Job: take the drive from a servo motor's pinion and pass it to a second pinion that turns with this wheel. Heights are from the wheel's underside.
- Driving pinion: brass, 7 teeth, module 0.3, 20°, shift +0.6, tip diameter 3.02 mm, teeth 0.05 mm thick of standard; it spans 0 to 1.5.
- Centre distance 5.07 mm; reduction between 3.8 and 3.9.
- Carrying pinion: bronze, also 7 teeth of module 0.3, 20° and shift +0.6, its teeth likewise 0.05 mm thick of standard, and turned down to 2.40 mm diameter where the wheel sits. Its 1.04 mm bore must stay free on a pin.
- The next wheel's underside is at 0.95, and either may float by 0.15 mm.
- Torque 6 mN m at stall, about 3,500 rpm, greased.
- 20,000 a year.

27 teeth on 7 give 3.86:1. Shifting them inward by 0.6 matches the pinion's outward shift, and thinning them by 0.12 mm makes room for its thick teeth and some backlash. The tip diameter is 8.34 mm.

At stall the teeth carry 6 / 4.05 = 1.5 N, so brass with a 0.6 mm face will do. That thickness leaves 0.35 mm to the next wheel, and 0.2 at the worst float.

The blank is turned and hobbed, and the centre hole is broached with seven tooth spaces, so the wheel drives the carrying pinion by shape. The hole grips the turned-down tips alone, by 0.03 mm, with play at flanks and roots. Squeezing the whole pinion would close the thin wall round its bore onto the pin.

CAD program (CadQuery, mm):

```python
"""First wheel."""

from math import acos, cos, pi, radians, sin, tan
import cadquery as cq


class Gear:
    def __init__(self, teeth, shift, face, thinning, topping=0):
        self.teeth = teeth
        self.shift = shift
        self.face = face
        self.thinning = thinning
        self.topping = topping


module = 0.3
pressure_angle = 20
first_wheel = Gear(27, -0.6, 0.6, 0.12)
first_pinion = Gear(7, 0.6, 1.5, -0.05, 0.02)
seat_grip, flank_play, root_play = 0.03, 0.03, 0.3  # of a wheel on its pinion


def polar(r, angle):
    return r * cos(angle), r * sin(angle)


def pitch_d(gear):
    return module * gear.teeth


def tip_d(gear):
    """A pinion's tips are topped, so that they keep a land."""
    return module * (gear.teeth + 2 + 2 * gear.shift) - 2 * gear.topping


def root_d(gear):
    return module * (gear.teeth - 2.5 + 2 * gear.shift)


def seat_d(pinion):
    """A pinion's teeth are turned down to this where its wheel sits."""
    return pitch_d(pinion) + module


def pilot_d(pinion):
    """The drilled hole between the teeth of a wheel's toothed hole, clear of the pinion's roots."""
    return round(20 * (root_d(pinion) + root_play)) / 20


def flank_points(gear, outside_d, thicker=0.0):
    """One flank of the tooth on +X as (radius, half angle), from its root to its tip."""
    alpha = radians(pressure_angle)
    base_r, root_r = pitch_d(gear) / 2 * cos(alpha), root_d(gear) / 2
    thickness = module * (pi / 2 + 2 * gear.shift * tan(alpha)) - gear.thinning + thicker
    start_r = max(base_r, root_r)

    def half_angle(r):
        roll = acos(min(base_r / r, 1))
        return thickness / pitch_d(gear) + (tan(alpha) - alpha) - (tan(roll) - roll)

    below_base = [root_r] if root_r < base_r else []
    return [(r, half_angle(r)) for r in below_base + [start_r, (start_r + outside_d / 2) / 2, outside_d / 2]]


def gear_outline(gear):
    flank, step = flank_points(gear, tip_d(gear)), 2 * pi / gear.teeth
    root_r, root_angle = flank[0]
    outline = cq.Workplane("XY").moveTo(*polar(root_r, -root_angle))
    for k in range(gear.teeth):
        rising, falling = ([polar(r, k * step + side * angle) for r, angle in flank] for side in (-1, 1))
        if len(flank) > 3:
            outline = outline.lineTo(*rising[1])
        outline = (
            outline.threePointArc(rising[-2], rising[-1])
            .threePointArc(polar(tip_d(gear) / 2, k * step), falling[-1])
            .threePointArc(falling[-2], falling[-3])
        )
        if len(flank) > 3:
            outline = outline.lineTo(*falling[0])
        outline = outline.threePointArc(
            polar(root_r, (k + 0.5) * step), polar(root_r, (k + 1) * step - root_angle)
        )
    return outline.close()


def toothed_hole(pinion, depth):
    """It grips the turned-down tips of the pinion alone, so that the thin wall round the bore isn't squeezed.

    Flanks and roots have play: the wheel drops over the seat's chamfer when its teeth line up, and is then pressed home.
    """
    flank, step = flank_points(pinion, seat_d(pinion), flank_play), 2 * pi / pinion.teeth
    tooth = [(r, -angle) for r, angle in flank] + [(tip_d(pinion) / 2, 0)] + flank[::-1]
    points = [polar(r, k * step + angle) for k in range(pinion.teeth) for r, angle in tooth]
    seat = cq.Workplane("XY").circle((seat_d(pinion) - seat_grip) / 2).extrude(depth)
    pilot = cq.Workplane("XY").circle(pilot_d(pinion) / 2).extrude(depth)
    return cq.Workplane("XY").polyline(points).close().extrude(depth).intersect(seat).union(pilot)


wheel = first_wheel
pinion = first_pinion

result = gear_outline(wheel).extrude(wheel.face).cut(toothed_hole(pinion, wheel.face))
```
